A small coil spring keeps a robot's drive wheel pressed to the floor. Please design the piece that holds the spring's upper end on its guide rod.

The datum is the rod's top face, which is 12.7 mm across and tapped M8, 22 mm deep. The spring is 30 mm outside and 26 mm inside, and its upper end must sit 21.5 mm above the datum. It pushes up with 16 N at rest and 29 N at its shortest.

Just below the datum a rubber ring, 22 mm outside and 5 mm thick, grips the rod. It ends the suspension's upward swing and needs a firm backing over its whole face. When one wheel carries half the loaded robot, the ring passes on about 310 N; allow 600 N for shocks.

Quantity: 600 a year. It works indoors, with some dust and mop water.

One turned piece does both jobs. Its 23 mm guide stands on the rod, goes down inside the spring with 1.5 mm to spare all round, and backs the whole 22 mm rubber ring. A 3 mm flange at 21.5 mm takes the spring's end.

The flange is 31.75 mm across. That covers the 30 mm spring and is the size of 1 1/4 inch bar, so the outside needs no cut. The guide's lower edge has a 0.5 mm chamfer, so that the coils slide over it.

A 9 mm bore lets an M8 x 40 screw through. It passes 24.5 mm of cap and leaves 15.5 mm in the rod's thread. The shock of 600 N goes into the screw's head over about 90 mm², at under 7 MPa, so 6061 aluminium is ample, and it needs no coating against mop water.

CAD program (build123d, mm):

```python
"""Spring cap. The spring's upper seat; its guide carries the upper stop ring."""

import math
from build123d import *

PLATE = 4.76
CAP_T = 9.53
CLEAR = {3: 3.4, 4: 4.5, 5: 5.5, 6: 6.6, 8: 9}
CASTOR_H = 100
PIVOT_X = -95
SWING = 5
WEB_Z = CASTOR_H + CAP_T  # underside of the rocker
ROCKER_TOP = WEB_Z + PLATE
ROD_X = 48
RING_D = 22
STOP_T = 5
STOP_GAP = round((ROD_X - PIVOT_X + RING_D / 2) * math.tan(math.radians(SWING)), 1)
ROD_TOP = ROCKER_TOP + STOP_GAP + STOP_T
SPRING_L = 40
SPRING_CAP_D, SPRING_CAP_T, SPRING_GUIDE = 1.25 * IN, 3, (23, ROCKER_TOP + SPRING_L - ROD_TOP)
LEAD_IN = 0.5


def turned(section):
    """The body that (radius, z) corners sweep about Z."""
    with BuildPart() as part:
        with BuildSketch(Plane.XZ):
            Polygon(*section, align=None)
        revolve(axis=Axis.Z)
    return part.part


bore, (guide, length) = CLEAR[8] / 2, SPRING_GUIDE

result = turned([(bore, 0), (guide / 2 - LEAD_IN, 0), (guide / 2, LEAD_IN), (guide / 2, length), (SPRING_CAP_D / 2, length),
               (SPRING_CAP_D / 2, length + SPRING_CAP_T), (bore, length + SPRING_CAP_T)])
```
